This part carries a press's drive on the rear face of a fixed column and is set by hand over 25 mm of height, then clamped. Positions are mm right of the column's centre / above the deck, at the lowest setting. 25 a year.

The column has 6.4 mm slots on its centre line, for clamp screws at 0/27 and 0/−112. A sight opening continues above 54.

Behind the part sit:
- motor seat: M4 threads −25 and −7/−80
- screw bearing: M4 threads −25 and −7/−19
- rail, 12 wide, −52 to 98 high: six M4 threads at 19, 25 apart from −39.5
- switch: M3 screws −26/81, 93
- stop pins: M4 studs 29.5/−52.2, 98.2

An M6 lifting rod hangs at −17, 6.5 behind the column, down to 163.6. A nut on it reaches down to 206. A stall lifts the tool with 150 N, 154 behind the column.

Stall load sets the clamping: 150 N × 154 mm is 23 N m, and the lower of the two M6 screws, 139 mm apart, takes up to 166 N from it. Both threads run through 12 mm of 6061-T6.

The part is one flat plate, cut by laser and drilled in a jig. The screws for rail, motor seat and bearing enter from the column's side and are countersunk, so the plate still slides flat. Switch and stop pins get threads.

The left side rises to 178 mm to meet the lifting rod. Raised by 25 mm it reaches 203, 3 mm below the nut. The top edge has 18 mm of thread for the rod and opens into a window 26 mm high, which gives its end room as the plate rises. The right side stops at 110 mm, just above the rail. Between them a 12 mm notch from 54 mm upward keeps the sight opening clear at the lowest setting; raised by 25 mm, the plate covers it up to 79 mm.

CAD program (build123d, mm):

```python
"""Saddle. Carries rail, screw and motor, and stiffens the column where vent slots cross it, 30 to 74 below the deck. The lift rod runs through its top into a window. The column's rear face lies at y = -154"""

from typing import NamedTuple
from build123d import *

RIGHT = (1, 0, 0)
REAR = (0, 1, 0)
FRONT = (0, -1, 0)
UP = (0, 0, 1)
DOWN = (0, 0, -1)
SIDES = (-1, 1)
CUT = Mode.SUBTRACT
COLUMN_T = 10
COLUMN_Y = -154
SIGHT_Z = (54, 190)
CLAMP_Z = (27, -112)
SADDLE_X, SADDLE_Z, SADDLE_T, SADDLE_RANGE = (-33, 34), (-122, 178), 12, [0, 25]  # the knob sets the saddle
SADDLE_Y, MID_LIFT, MID_LIFT_THREAD = COLUMN_Y + SADDLE_T, (-17, COLUMN_Y + 6.5), 18
SCREW_X = -16
MOTOR_SEAT = (-84, -76)
THRUST_Z = (-26, -12)
MID_RAIL_X, MID_RAIL_Z, MID_SLIDE_Z = 19, (-52, 98), (-20, 26)
ARM_Z = (46, 56)
MID_RANGE = [-5, 45]
RAIL_PITCH = 25
LONG_SLIDE = (45.4, 20)
PITCH = {3: 0.5, 4: 0.7, 5: 0.8, 6: 1, 8: 1.25, 10: 1.5}
CLEAR = {3: 3.4, 4: 4.5, 5: 5.5, 6: 6.6, 8: 9, 10: 11}
HEADS = {"Cap": {3: (5.5, 3, 2.5), 4: (7, 4, 3), 5: (8.5, 5, 4), 6: (10, 6, 5)},
         "Button": {3: (5.7, 1.65, 2), 4: (7.6, 2.2, 2.5), 5: (9.5, 2.75, 3), 6: (10.5, 3.3, 4)},
         "Sunk": {3: (6.72, 1.86, 2), 4: (8.96, 2.48, 2.5), 5: (11.2, 3.1, 3), 6: (13.44, 3.72, 4)},
         "Hex": {6: (10, 4, 10)}, "Set": {4: (4, 0, 2), 6: (6, 0, 3)}, "Thumb": {5: (20, 4, 0), 6: (24, 5, 0)}, "Star": {6: (30, 20, 0)}, "Wing": {6: (36, 30, 0)}}


class Screws(NamedTuple):
    """A pattern of like screws: the points under their heads and the way their shanks point."""
    kind: str
    d: int
    length: float
    way: tuple
    points: list
    black: bool = False

    def along(self, *xs):
        """The pattern at each of these stations."""
        return self._replace(points=[(x + dx, y, z) for dx in xs for x, y, z in self.points])

    def on(self, side):
        """A pattern of the front side (-1), as it is there or on the rear side (1)."""
        return self._replace(way=(self.way[0], -side * self.way[1], self.way[2]), points=[(x, -side * y, z) for x, y, z in self.points])

    def lifted(self, by):
        """The pattern with washers of this thickness under its heads."""
        return self._replace(points=[tuple(v - w * by for v, w in zip(p, self.way)) for p in self.points])

    def only(self, x0, x1):
        return self._replace(points=[p for p in self.points if x0 < p[0] < x1])


def grid(xs, ys, zs):
    """All points with these coordinates; each is a number or several."""
    xs, ys, zs = (v if isinstance(v, (tuple, list)) else (v,) for v in (xs, ys, zs))
    return [(x, y, z) for x in xs for y in ys for z in zs]


def pair(pitch, middle=0):
    return middle - pitch / 2, middle + pitch / 2


def rail_holes(start, end):
    """The heights of the holes in a profile rail, which lie alike from both of its ends."""
    spaces = int(end - start - 10) // RAIL_PITCH
    return [(start + end) / 2 + RAIL_PITCH * (k - spaces / 2) for k in range(spaces + 1)]


def stop_pins(x, y, way, middles, slide, travel):
    """Beside a rail, the studs of two pins of 8 that the lowest and the highest carriage meet 0.5 beyond each end of their travel."""
    return Screws("Set", 4, 8, way, [(x + 10.5, y, middle + end + s * (slide[0] / 2 + 4.5)) for s, middle, end in zip(SIDES, middles, travel)])


SADDLE_CLAMPS = Screws("Button", 6, 20, REAR, grid(0, COLUMN_Y - COLUMN_T - 1.6, CLAMP_Z))
SEAT_SCREWS, THRUST_SCREWS = (Screws("Sunk", 4, 20, REAR, grid(pair(18, SCREW_X), COLUMN_Y, sum(zs) / 2)) for zs in (MOTOR_SEAT, THRUST_Z))
MID_RAIL_SCREWS = Screws("Sunk", 4, 16, REAR, grid(MID_RAIL_X, COLUMN_Y, rail_holes(*MID_RAIL_Z)))
MID_STOPS = stop_pins(MID_RAIL_X, SADDLE_Y, FRONT, MID_SLIDE_Z, LONG_SLIDE, MID_RANGE)
MID_SWITCH_AT = (-26, SADDLE_Y, ARM_Z[1] + MID_RANGE[1] + 2)  # the arm passes 1 in front of its upper end


def switch_screws(at, way, up=1):
    """The two screws of a flat switch whose sensing end is at this point of a face that they enter along way. Its cable leaves upward (1) or downward (-1)."""
    return Screws("Sunk", 3, 12, way, [(at[0] - 6 * way[0], at[1] - 6 * way[1], at[2] + up * h) for h in (10, 22)])


MID_SWITCH_SCREWS = switch_screws(MID_SWITCH_AT, FRONT, -1)
BASE = (Align.CENTER, Align.CENTER, Align.MIN)


def across(axis, at):
    """The sketch plane square to an axis. Its coordinates are y, z for X; x, z for Y; x, y for Z."""
    return {"X": Plane.YZ.offset(at), "Y": Plane.XZ.offset(-at), "Z": Plane.XY.offset(at)}[axis]


def pull(sketch, axis, a, b, mode=Mode.ADD):
    extrude(sketch.sketch, b - a, dir={"X": RIGHT, "Y": REAR, "Z": UP}[axis], mode=mode)


def prism(axis, a, b, corners, mode=Mode.ADD):
    """An outline extruded from a to b. A corner is (u, v) or (u, v, radius)."""
    with BuildSketch(across(axis, a)) as outline:
        Polygon(*[c[:2] for c in corners], align=None)
        for c in corners:
            if len(c) > 2 and c[2]:
                fillet(outline.vertices().sort_by_distance((*c[:2], 0))[0], c[2])
    pull(outline, axis, a, b, mode)


def rect(u0, u1, v0, v1, r=0):
    return [(u0, v0, r), (u1, v0, r), (u1, v1, r), (u0, v1, r)]


def rod(at, way, d, length, mode=Mode.ADD):
    with Locations(Plane(at, z_dir=way)):
        Cylinder(d / 2, length, align=BASE, mode=mode)


def lathe(at, way, profile, mode=Mode.ADD):
    """A profile of (radius, height) revolved about the line through at along way."""
    out = Plane(at, z_dir=way).x_dir
    with BuildSketch(Plane(at, x_dir=out, z_dir=out.cross(Vector(way)))) as outline:
        Polygon(*profile, align=None)
    revolve(outline.sketch, Axis(at, way), mode=mode)


def clearance(*patterns):
    for s in patterns:
        for p in s.points:
            rod(p, s.way, CLEAR[s.d], s.length, CUT)
            if s.kind == "Sunk":
                r = HEADS["Sunk"][s.d][0] / 2
                lathe(p, s.way, [(0, 0), (r, 0), (0, r)], CUT)


def tapped(*patterns, blind=False, spare=2):
    """Threads that run out through the piece, or end two pitches past the screws with the tap drill three pitches deeper."""
    for s in patterns:
        for p in s.points:
            start = Vector(p) - Vector(s.way) * spare
            rod(start, s.way, s.d, spare + s.length + (2 * PITCH[s.d] if blind else 6), CUT)
            if blind:
                rod(p, s.way, round(s.d - PITCH[s.d], 1), s.length + 5 * PITCH[s.d], CUT)


(x0, x1), (low, top), shoulder, (x, y) = SADDLE_X, SADDLE_Z, MID_RAIL_Z[1] + 12, MID_LIFT
window = top - MID_LIFT_THREAD
with BuildPart() as saddle:
    prism("Y", COLUMN_Y, SADDLE_Y, [(x0, low, 3), (x1, low, 3), (x1, shoulder, 3), (8, shoulder, 3), (8, SIGHT_Z[0], 3), (-4, SIGHT_Z[0], 3), (-4, top, 3), (x0, top, 3)])
    prism("Y", COLUMN_Y, SADDLE_Y, rect(x - 6, x + 5, window - SADDLE_RANGE[1] - 1, window, 2), CUT)
    rod((x, y, top), DOWN, 6, MID_LIFT_THREAD, CUT)
    clearance(SEAT_SCREWS, THRUST_SCREWS, MID_RAIL_SCREWS)
    tapped(SADDLE_CLAMPS, MID_SWITCH_SCREWS, MID_STOPS)

result = saddle.part
```
